Under the frame of a toy quadcopter hangs a pouch cell of 20 × 37 × 7.5 mm, which the user slides in from the rear and which must not rattle; this part carries it and also clamps the craft's four arms, and 50,000 are needed a year. With the origin at the craft's centre (y rearward, z up, in mm), the frame's flat underside is at z −6.5 with pilots for 1.4 mm screws on a 27.4 × 20 pattern, the cell lies against it centred at y −0.4 and is caught by the frame at its rear end, and two foam strips of 16 × 3 × 1.5 are to press it upward. The arms' undersides are at z −4.85, in 2.45 wide channels open below from radius 13 to 21 at 45°, whose roofs are at z −2.4, and the assembler must see there which corners take clockwise propellers (front left and rear right).

It is an open-ended ABS tray, moulded with a 1.15 mm wall and 2° of draft. The bay is 20.8 mm wide, and its floor is at z −15, 1 mm under the cell. Each 1.5 mm foam strip is therefore squeezed by 0.5 mm, holds the cell up against the frame and gives if it swells. A sill 0.2 mm high at the rear covers the foam's lower edge, and a lip on a tongue at the front stops the cell with 0.45 mm to spare. A sill of 0.7 mm would lead the cell up on to the foam, but would leave only 0.3 mm under it, and a pouch can swell by a tenth, 0.75 mm, which would press it on a hard edge. The low sill leaves 0.8 mm, and the user holds the cell up against the frame as it slides in. The lip's front and back, 3.4 mm high, would drag in the mould if they stood upright, and have 1° of draft.

The flange has a screw hole in each ear, close to an arm. Beside it a jaw 2.2 mm wide rises into the channel to z −4.8, 0.05 mm past the arm's underside. The channel's roof laps the arm's top by as much, which squeezes the 2.5 mm arm by 0.1 mm in all, so the same four screws hold the tray and clamp the arms.

Raised dots under each corner show the propeller's hand: one for clockwise, two for anticlockwise. The floor has four windows round an eye, and the sides are slotted.

CAD program (build123d, mm):

```python
"""Battery holder."""

import math
from build123d import *

DRAFT = 1
ARM_W = 2.5
ARM_Z = -3.6
ARM_CLAMP = 0.1  # squeeze between the frame's roof and the holder's jaw
CORNERS = [("front left", -45, -1, -118), ("front right", -135, 1, -47), ("rear right", 135, -1, -146), ("rear left", 45, 1, -44)]
PIPS = {-1: 1, 1: 2}
PIP = (1, 0.3)
PIP_PITCH = 1.6
FRAME_Z = -6.5
HOLDER_SCREWS = (27.4, 20)
CLEAR_D = 1.6
CELL = (20, 37, 7.5)
CELL_Y = -0.4
CELL_FLOAT = 0.4
CELL_Z = FRAME_Z - CELL[2]
FOAM = (16, 3, 1.5)
FOAM_SQUEEZE = 0.5
BAY_Z = CELL_Z - FOAM[2] + FOAM_SQUEEZE
SILL = (1.4, 0.2)
HOLDER_T = 1.15
HOLDER_L = 25.6
HOLDER_PLAY = 0.4
HOLDER_DRAFT = 2
HOLDER_SLOT = (9.5, 12.1, 12.6)
HOLDER_WINDOWS = (16, 19)
HOLDER_BAR = 1.6
HOLDER_EYE_D = 7.2
EAR_D = 3.8
TONGUE_W = 10
LIP = (9, 3.4, 1.6)
JAW_R = (16.8, 19.6)
JAW_W = 2.2
MAX = (Align.CENTER, Align.CENTER, Align.MAX)


def lean(length, degrees=DRAFT):
    return length * math.tan(math.radians(degrees))


def polar(radius, degrees):
    return radius * math.cos(math.radians(degrees)), radius * math.sin(math.radians(degrees))


def pips(hand, height):
    """The dots of that hand in a row along x, hanging from z = 0."""
    with BuildPart(mode=Mode.PRIVATE) as dots:
        with GridLocations(PIP_PITCH, 0, PIPS[hand], 1):
            Cone(PIP[0] / 2 - lean(height, 10), PIP[0] / 2, height, align=MAX)
    return dots.part


def holder_bay(length):
    """The room for the cell, wider toward its open top."""
    half, rise = CELL[0] / 2 + HOLDER_PLAY, FRAME_Z - BAY_Z
    with BuildPart(mode=Mode.PRIVATE) as bay:
        with BuildSketch(Plane.XZ) as section:
            Polygon((-half, BAY_Z), (half, BAY_Z), (half + lean(rise, HOLDER_DRAFT), FRAME_Z), (-half - lean(rise, HOLDER_DRAFT), FRAME_Z), align=None)
            fillet(section.vertices().group_by(Axis.Y)[0], 0.5)
        extrude(amount=length / 2, both=True)
    return bay.part


bottom, bay, dots = BAY_Z - HOLDER_T, holder_bay(2 * HOLDER_L), {hand: pips(hand, PIP[1]) for hand in PIPS}
rise, front, jaw = FRAME_Z - bottom, CELL_Y - CELL[1] / 2 - CELL_FLOAT, JAW_R[1] - JAW_R[0]
with BuildPart() as holder:
    with BuildSketch(Plane.XY.offset(FRAME_Z)):
        Rectangle(CELL[0] + 2 * (HOLDER_PLAY + HOLDER_T + lean(rise, HOLDER_DRAFT)), HOLDER_L)
    extrude(amount=-rise, taper=HOLDER_DRAFT)
    fillet(holder.edges().group_by(Axis.Z)[0].filter_by(Axis.Y), 1.4)
    # Flange, four ears, and under each arm a jaw that the ear's screw draws against it
    with BuildSketch(Plane.XY.offset(FRAME_Z)) as flange:
        Rectangle(HOLDER_SCREWS[0] - 1, HOLDER_SCREWS[1] + EAR_D)
        with GridLocations(0, HOLDER_SCREWS[1], 1, 2):
            SlotCenterToCenter(HOLDER_SCREWS[0], EAR_D)
        with PolarLocations(sum(JAW_R) / 2, 4, start_angle=45):
            SlotCenterToCenter(jaw, EAR_D)
        with GridLocations(*HOLDER_SCREWS, 2, 2):
            Circle(CLEAR_D / 2, mode=Mode.SUBTRACT)
    extrude(amount=-HOLDER_T)
    with BuildSketch(Plane.XY.offset(FRAME_Z)):
        with PolarLocations(sum(JAW_R) / 2, 4, start_angle=45):
            SlotCenterToCenter(jaw, JAW_W)
    extrude(amount=ARM_Z - (ARM_W - ARM_CLAMP) / 2 - FRAME_Z, taper=HOLDER_DRAFT)
    for _, angle, hand, _ in CORNERS:
        with Locations(Location((*polar(JAW_R[1], angle), FRAME_Z - HOLDER_T), angle + 90)):
            add(dots[hand])
    add(bay, mode=Mode.SUBTRACT)
    # Side slots
    with BuildSketch(Plane.XY.offset(bottom)):
        with GridLocations(HOLDER_SLOT[0] + HOLDER_SLOT[1], 0, 2, 1):
            Rectangle(HOLDER_SLOT[1] - HOLDER_SLOT[0] + 0.5, HOLDER_SLOT[2])
    extrude(amount=rise, taper=DRAFT, mode=Mode.SUBTRACT)
    # Four windows round an eye
    with BuildSketch(Plane.XY.offset(bottom)) as windows:
        RectangleRounded(*HOLDER_WINDOWS, 1.6)
        Rectangle(HOLDER_BAR, HOLDER_L, mode=Mode.SUBTRACT)
        Rectangle(HOLDER_L, HOLDER_BAR, mode=Mode.SUBTRACT)
        Circle(HOLDER_EYE_D / 2 + HOLDER_BAR, mode=Mode.SUBTRACT)
        fillet([v for v in windows.vertices() if min(abs(v.X), abs(v.Y)) < HOLDER_BAR], 0.7)
        Circle(HOLDER_EYE_D / 2)
    extrude(amount=HOLDER_T, mode=Mode.SUBTRACT)
    # Tongue with the lip that stops the cell
    with BuildSketch(Plane.XY.offset(bottom)):
        with Locations((0, front - LIP[2])):
            RectangleRounded(TONGUE_W, -front - HOLDER_WINDOWS[1] / 2, 1, align=(Align.CENTER, Align.MIN))
    extrude(amount=HOLDER_T)
    with BuildSketch(Plane.XZ.offset(-front)) as lip:
        with Locations((0, BAY_Z)):
            Trapezoid(LIP[0], LIP[1], 70, align=(Align.CENTER, Align.MIN))
        fillet(lip.vertices().group_by(Axis.Y)[-1], 3)
    extrude(amount=LIP[2])
    # The lip's front and back lean in toward its top, to leave the mould.
    with BuildSketch(Plane.YZ):
        for y, way in ((front, -1), (front - LIP[2], 1)):
            Polygon((y, BAY_Z), (y + way * lean(LIP[1] + 1), BAY_Z + LIP[1] + 1), (y - way, BAY_Z + LIP[1] + 1), (y - way, BAY_Z), align=None)
    extrude(amount=LIP[0], both=True, mode=Mode.SUBTRACT)
    # A low sill at the mouth covers the foam's lower edge, and stays clear of a swollen cell.
    with BuildSketch(Plane.YZ.offset(-FOAM[0] / 2)):
        with Locations((HOLDER_L / 2, BAY_Z)):
            Polygon((-1, -HOLDER_T), (SILL[0], -HOLDER_T), (SILL[0], 0), (0.5, SILL[1]), (0, SILL[1]), (0, 0), (-1, 0), align=None)
    extrude(amount=FOAM[0])

result = holder.part
```
